Please design the nose fairing of a cargo drone, 60 a year. It shelters the equipment ahead of the bulkhead and bears about 28 N of air load.

Datum: the bulkhead's outer face, on the centreline; z up from the fuselage floor's underside.

- Bulkhead: 177.6 mm wide, 273.8 high. Lap it by 12.3 mm at most. M4 threads lie 6.25 mm behind the face at z 30, 115, 197 and 238, both sides.
- An arm carrier crosses both flanks from z 43 to 105, reaching 76.5 mm ahead.
- A shelf at z 105 reaches 192 mm ahead, 110 mm wide at its tip.
- A parachute canister, 134 wide and 140 long with 24 mm corners, is centred 75 mm ahead. Its top is at z 273; it fires upward through a separate flat hatch.
- The parachute's two cords, which pull 4.7 kN in all, start at lugs on the bulkhead: 78.5 mm either side of the centreline, 18 mm ahead, at z 238. They leave through the same hatch.
- A satellite antenna (M8 stem) needs open sky 166 mm ahead.

Radios inside have built-in antennas. Sun and sea air.

The antennas inside rule out metal, and the air load is small, so a 2 mm plastic wall is enough. The shape is deep and curved both ways. At 60 a year a mould for it wouldn't pay, so it is printed in tough resin, standing on its rim, then sanded and painted against the sun.

The body is lofted through rounded plan sections. It is 182 mm wide, has its roof at z 277, and reaches about 286 mm ahead at its fullest, which clears the shelf's tip.

The rim laps over the bulkhead and takes four screws a side. A notch through both flanks runs 82.5 mm ahead, 6 mm past the arm carrier, with at least 1 mm above and below.

The roof opening leaves 1.5 mm all round the canister, so the canopy leaves without touching the shell. Its cords do touch it: they start 10 mm outside the opening's side edges, which lie 68.5 mm off the centreline, and bend round them under load. A raw 2 mm edge could cut them, so it is rounded to a 0.9 mm radius on both faces, and sanding takes off the 0.2 mm flat between. The shell may still crack there, so the parachute's designer is asked for an aramid chafe sleeve over each cord's first 300 mm, fitted before the canister is packed. The flat roof round it carries the hatch. An 8.4 mm hole ahead of it takes the antenna.

The part in build123d (millimetres):

```python
"""Hump."""

import math
from build123d import *

CLEAR = {3: 3.4, 4: 4.5, 5: 5.5, 6: 6.6}  # ISO 273 medium clearance holes
BOX_W = 180
SHEET = 1.2
INNER_X = BOX_W / 2 - SHEET
BULK_T = 25
SIDE_SCREW_Z = (30, 115, 197, 238)
COWL_SCREW_Z = (SIDE_SCREW_Z, (30, 72, 115, 156, 197))  # hump and tail
HUMP_WALL, HUMP_EDGE_R, HUMP_RIM, HUMP_SECTIONS = 2, 14, 0.2 - BULK_T / 2, 26
HUMP_HALF_W = INNER_X + 0.2 + HUMP_WALL
HUMP = [(-2.2, 70, 2.6), (22, 92, 2.6), (48, 140, 2.5), (72, 214, 2.5), (100, 262, 2.7), (145, 286, 3), (195, 278, 3.2), (240, 250, 3.2), (268, 216, 3.2),
        (277, 186, 3.2)]
HUMP_TOP = HUMP[-1][0]
CHUTE, CHUTE_R, CHUTE_Y = (134, 140, 166), 24, 75  # 3 litres: a canopy of 16 m2 at Cd 2.2 sinks at 6.6 m/s
CHUTE_PLAY = 1.5
CHUTE_EDGE_R = 0.9  # on both faces of the opening's edge, round which the parachute's cords bend
NOSE_ANTENNA_Y = 166
HINGE_OUT = 62
ARM_Z = (74, 238)
YOKE_GAP = 46
CHEEK_T = 8
YOKE_HALF_H = YOKE_GAP / 2 + CHEEK_T
NOTCH_OUT = HINGE_OUT + 33
BASE = (Align.CENTER, Align.CENTER, Align.MIN)
X, Y, Z = Vector(1, 0, 0), Vector(0, 1, 0), Vector(0, 0, 1)
SIDES = (1, -1)


def sin(degrees):
    return math.sin(math.radians(degrees))


def cos(degrees):
    return math.cos(math.radians(degrees))


def drill(points, along, d, depth):
    with Locations(*[Plane(p, z_dir=along) for p in points]):
        Cylinder(d / 2, depth, align=BASE, mode=Mode.SUBTRACT)


def hump_body(wall):
    """Lofted upward through plan sections that are evenly spaced along the side profile; x points forward from the bulkhead."""
    profile = Edge.make_spline([Vector(n, length, z) for z, length, n in HUMP])
    rim, sections = HUMP_RIM - wall, []
    for k in range(HUMP_SECTIONS + 1):
        (n, length, z), (_, ahead, up) = profile @ (k / HUMP_SECTIONS), profile % (k / HUMP_SECTIONS)
        edge = max(z - (HUMP_TOP - HUMP_EDGE_R), 0) / HUMP_EDGE_R
        half = HUMP_HALF_W - wall - (HUMP_EDGE_R - wall) * (1 - math.sqrt(1 - 0.94 * edge**2))
        length = length - wall * up - rim
        z = {0: HUMP[0][0] + wall, HUMP_SECTIONS: HUMP_TOP - wall}.get(k, z + wall * ahead)
        reach = [(abs(cos(9 * j)) ** n + abs(sin(9 * j)) ** n) ** (-1 / n) for j in range(21)]
        points = [Vector(rim + length * r * sin(9 * j) * (j < 20), -half * r * cos(9 * j), z) for j, r in enumerate(reach)]
        nose = Edge.make_spline(points, [X * s * length / 6.4 for s in SIDES], parameters=list(range(21)), scale=False)
        sections.append(Wire([nose, Edge.make_line(points[-1], points[0])]))
    return Solid.make_loft(sections)


def hump_notch():
    """Room for the yoke on both sides."""
    depth, half = NOTCH_OUT - BULK_T / 2, YOKE_HALF_H + 1
    with BuildPart() as part:
        with BuildSketch(Plane.XZ) as outline:
            with Locations((0, ARM_Z[0])):
                Polygon((depth, -half), (depth, half), (-BULK_T, half + 2), (-BULK_T, -half - 2), align=None)
            fillet(outline.vertices().group_by(Axis.X)[-1], 8)
        extrude(amount=BOX_W, both=True)
    return part.part


def round_chute(margin):
    return CHUTE[0] + 2 * margin, CHUTE[1] + 2 * margin, CHUTE_R + margin


with BuildPart() as part:
    add(hump_body(0))
    add([hump_body(HUMP_WALL), hump_notch()], mode=Mode.SUBTRACT)
    with BuildSketch(Plane.XY.offset(HUMP_TOP - 8)):
        with Locations((CHUTE_Y, 0)):
            RectangleRounded(*round_chute(CHUTE_PLAY), rotation=90)
    extrude(amount=10, mode=Mode.SUBTRACT)
    roof = [edge for edge in part.edges().filter_by(Plane.XY) if edge.center().Z > HUMP_TOP - HUMP_WALL - 0.1]
    fillet([edge for edge in roof if abs(edge.center().X - CHUTE_Y) < CHUTE[1] / 2 + CHUTE_PLAY + 0.1], CHUTE_EDGE_R)
    drill([(NOSE_ANTENNA_Y, 0, HUMP_TOP)], -Z, 8.4, 2 * HUMP_WALL)
    drill([(-BULK_T / 4, -BOX_W, z) for z in COWL_SCREW_Z[0]], Y, CLEAR[4], 2 * BOX_W)

result = part.part
```
